- Hangs one upper corner of a sloping hip plate from a walking robot's deck.
- Datum: the inner deck screw, at the deck's underside; r outward, h up.
- Deck: M5 screws from above at r = 0 and 13, 123 mm from the leg's middle plane, reaching 10 mm down.
- Hip plate: 10 mm thick, rising outward at 45°. M5 threads in its edge at (17.2, −40.3) and (29.9, −27.6), on its mid-thickness. The edge lies 122 mm from the middle plane.
- A tie bears on the outer face, 128 mm from the middle plane, so no screw head may stand out there.
- A leg's cylinder pushes the plate upward with up to 3.7 kN, at every step, and leans up to 25° from square, up the slope. While its foot is lifted, the leg hangs from the plate.
- Outdoors, rain.
- 18 of this hand a year.

The push comes with every step, so it should bear on metal and not on two M5 screws in shear. The cheek is 10 mm thick and has a rebate 4 mm deep, in which the hip plate's edge lies. The plate's upper face meets the shoulder over about 59 mm: 3,700 / (4 × 59) = 16 MPa. The screws hold the plate in. They also take the push's lean, at most 3,700 × sin 25° = 1,560 N, and the smaller pull of a lifted leg. The lean puts 1,560 / (2 × 14.2) = 55 MPa of shear on them, which M5 screws bear easily.

They enter from the outer face and are countersunk flush for the tie. In the 6 mm left behind the rebate, a head takes 2.9 mm.

The top edge is tapped M5 at two places, 14 mm deep. Ten millimetres of thickness leaves 2.5 mm beside each thread.

Laser-cut 6061 plate gives the outline. The rebate and the seating edge are milled, and the piece is anodised.

The model, in FreeCAD:

```python
"""Cheek, drawn lying: x is r and y is h, and the brief's datum is at (79, 186, 0).
The rebate is on the face of +z, toward the leg's middle plane, and the screws enter from the other."""

import math
import FreeCAD as App
import Part
from FreeCAD import Vector

MAIN_HIP_R, MAIN_HIP_Z, HIP_SLOPE = 154, 610, 45
HIP_RISE = 180
DECK_Z = 806
DECK_T = 10
DECK_FLATS = 508
DECK_UNDER = DECK_Z - DECK_T
PLATE_T, PLATE_UNDER = 10, 30
FORK_L = 60
PLATE_HIGH = HIP_RISE + FORK_L / 2
RIB_OUTER = 226
REBATE = 4  # the cylinder's push square to the plate bears on this shoulder, and not on the screws
CHEEK_ON_PLATE, CHEEK_ON_DECK = (HIP_RISE - 9, HIP_RISE + 9), (233, 246)
M5_DEPTH = 14
CLEAR = {2.5: 2.9, 3: 3.4, 4: 4.5, 5: 5.5, 6: 6.6, 8: 9}
SUNK_HEAD = {5: 11.2, 6: 13.44, 8: 17.92}  # ISO 10642


def polar(radius, angle):
    return radius * math.cos(math.radians(angle)), radius * math.sin(math.radians(angle))


def on_slope(along, above):
    """Radius and height of a point of the hip frame."""
    c, s = polar(1, HIP_SLOPE)
    return MAIN_HIP_R + along * c - above * s, MAIN_HIP_Z + along * s + above * c


def outline(corners, z):
    """A face at height z through corners (x, y) or (x, y, r): r rounds the corner."""
    points = [Vector(x, y, z) for x, y, *r in corners]
    arcs, ends = [], []
    for k, (x, y, *r) in enumerate(corners):
        here = points[k]
        if r:
            back = (points[k - 1] - here).normalize()
            ahead = (points[(k + 1) % len(points)] - here).normalize()
            half = back.getAngle(ahead) / 2
            reach = r[0] / math.tan(half)
            middle = here + (back + ahead).normalize() * (r[0] / math.sin(half) - r[0])
            start, end = here + back * reach, here + ahead * reach
            arcs.append(Part.Arc(start, middle, end).toShape())
        else:
            start = end = here
            arcs.append(None)
        ends.append((start, end))
    edges = []
    for k, arc in enumerate(arcs):
        if arc:
            edges.append(arc)
        edges.append(Part.LineSegment(ends[k][1], ends[(k + 1) % len(ends)][0]).toShape())
    return Part.Face(Part.Wire(edges))


def flat(radius, height, *r):
    """The cheek is drawn lying, with the leg's lowest hip as its origin."""
    return (radius - MAIN_HIP_R, height - MAIN_HIP_Z, *r)


PLATE_OVER = PLATE_UNDER + PLATE_T
CHEEK_TOP_HOLES = [flat(r, DECK_UNDER) for r in CHEEK_ON_DECK]
CHEEK_SUNK = [flat(*on_slope(x, PLATE_UNDER + PLATE_T / 2)) for x in CHEEK_ON_PLATE]

nose = on_slope(PLATE_HIGH, PLATE_OVER)
edge = [(RIB_OUTER, 748, 3), (*on_slope(HIP_RISE - 26, PLATE_UNDER - 2), 3), (*on_slope(PLATE_HIGH, PLATE_UNDER - 2), 3), (*nose, 3),
        (DECK_FLATS / 2 - 1, nose[1] - 5, 5.5), (DECK_FLATS / 2 - 1, DECK_UNDER), (RIB_OUTER, DECK_UNDER)]
rebate = [on_slope(x, above) for x, above in ((HIP_RISE - 40, 0), (PLATE_HIGH + 5, 0), (PLATE_HIGH + 5, PLATE_OVER), (HIP_RISE - 40, PLATE_OVER))]

cheek = outline([flat(*p) for p in edge], -PLATE_T / 2).extrude(Vector(0, 0, PLATE_T))
cheek = cheek.cut(outline([flat(*p) for p in rebate], PLATE_T / 2).extrude(Vector(0, 0, -REBATE)))
for x, y in CHEEK_TOP_HOLES:
    cheek = cheek.cut(Part.makeCylinder(2.5, M5_DEPTH, Vector(x, y, 0), Vector(0, -1, 0)))
for x, y in CHEEK_SUNK:
    mouth = Vector(x, y, -PLATE_T / 2)
    cheek = cheek.cut(Part.makeCylinder(CLEAR[5] / 2, PLATE_T, mouth))
    cheek = cheek.cut(Part.makeCone(SUNK_HEAD[5] / 2, 0, SUNK_HEAD[5] / 2, mouth))

result = cheek.removeSplitter()
Part.show(result)
```
